We need the rail end in which one side of a conveyor's tail pulley is tensioned. Datum: the pulley's axis with the belt taut, s toward the head; x from the belt's middle; depth from the frame's top, with the axis 57 deep.

The main rail begins at s = 385; this piece is welded inside it, against a web at x = 297 and between flanges 3 and 132 deep. A sliding plate, 76 high and centred on the axis, runs inside with its face at x = 293.6. Its guide neck, 12 high and 52 long, passes outward at s = 78 to 130, 49 deep. It must travel 30 away from the head and 120 toward it, and stop there. A lug for the tension rod is welded outside at s = 308 to 318 and pushes toward the head with 1,200 N, 17 from the web. Guards take M8 bolts at x = 280, s = 145 and 420. The belt's bed reaches x = 264. Sixty a year, painted surroundings, dry.

The travel sets the slot: 52 of neck plus 150 of movement makes 202, from s = 48 to 250. Closed ends then act as the stops, with no extra pieces. At 12.8 high it leaves the neck 0.4 above and below.

Round it I fold a channel from 3 mm S235, laser-cut so that slot and bolt holes come with the blank. It is 128 high, 1 less than the room in the main rail, and has 122 inside for the 76 sliding plate. The flanges reach in to x = 266, 2 short of the bed.

The length of 460 puts 75 inside the main rail for welding. The rod's 1,200 N enters at the lug, 58 beyond the slot's end, and goes on toward the head. The slotted part of the web therefore carries none of that push. It guides the plate, takes the twist from the rod's offset and carries the pulley's weight.

CAD program (FreeCAD, mm):

```python
"""Near tail rail."""

import FreeCAD as App
import Part
from FreeCAD import Vector

HALF_W = 300  # from the belt's middle to the outside of the main rail's web
RAIL_T = 3
RAIL_FLANGE = 34
FLANGE_BOLT_X = 280
INFEED_GUARD_BOLTS = [145 + 275 * k for k in range(6)]
BELT_T = 3
BELT_N = -3  # its carrying face
PULLEY_D = 102
TAIL_RAIL_L, TAIL_RAIL_H = 460, 128
TAKE_OUT, TAKE_IN = 30, 120  # from the taut belt: to tighten it as it grows; to slacken it for splicing
BLOCK_SPAN = (78, 130)
BLOCK_NECK = 12
BLOCK_PLAY = 0.4
ROD_RISE = 8
CLEAR = {4: 4.5, 5: 5.5, 6: 6.6, 8: 9, 10: 11, 12: 13.5}
BED_N = BELT_N - BELT_T
PULLEY_N = BED_N - PULLEY_D / 2


def rounded_bar(inset, height, r):
    """Bar from the inset to the flanges' tips, with its two long edges at the web rounded."""
    bar = Part.makeBox(RAIL_FLANGE - inset, TAIL_RAIL_L, height, Vector(inset, 0, -inset - height))
    edges = [e for e in bar.Edges if abs(e.Length - TAIL_RAIL_L) < 0.01 and abs(e.CenterOfMass.x - inset) < 0.01]
    return bar.makeFillet(r, edges)


# Channel with its flanges inward. The origin is at s = 0, level with the frame's top and in line with the main rail's outer face, 300 from the belt's middle; x points toward that middle, z up.
inset = RAIL_T
outside = rounded_bar(inset, TAIL_RAIL_H, 2 * RAIL_T)
inside = rounded_bar(inset + RAIL_T, TAIL_RAIL_H - 2 * RAIL_T, RAIL_T)
channel = outside.cut(inside)

bolt_x = HALF_W - FLANGE_BOLT_X
for s in INFEED_GUARD_BOLTS[:2]:
    channel = channel.cut(Part.makeCylinder(CLEAR[8] / 2, 2 * RAIL_T, Vector(bolt_x, s, -inset - RAIL_T)))

# the slot's ends stop the take-up
slot = (BLOCK_SPAN[0] - TAKE_OUT, BLOCK_SPAN[1] + TAKE_IN)
slot_h = BLOCK_NECK + 2 * BLOCK_PLAY
tail = channel.cut(
    Part.makeBox(2 * RAIL_T, slot[1] - slot[0], slot_h, Vector(0, slot[0], PULLEY_N + ROD_RISE - slot_h / 2))
)

result = tail.removeSplitter()
Part.show(result)
```
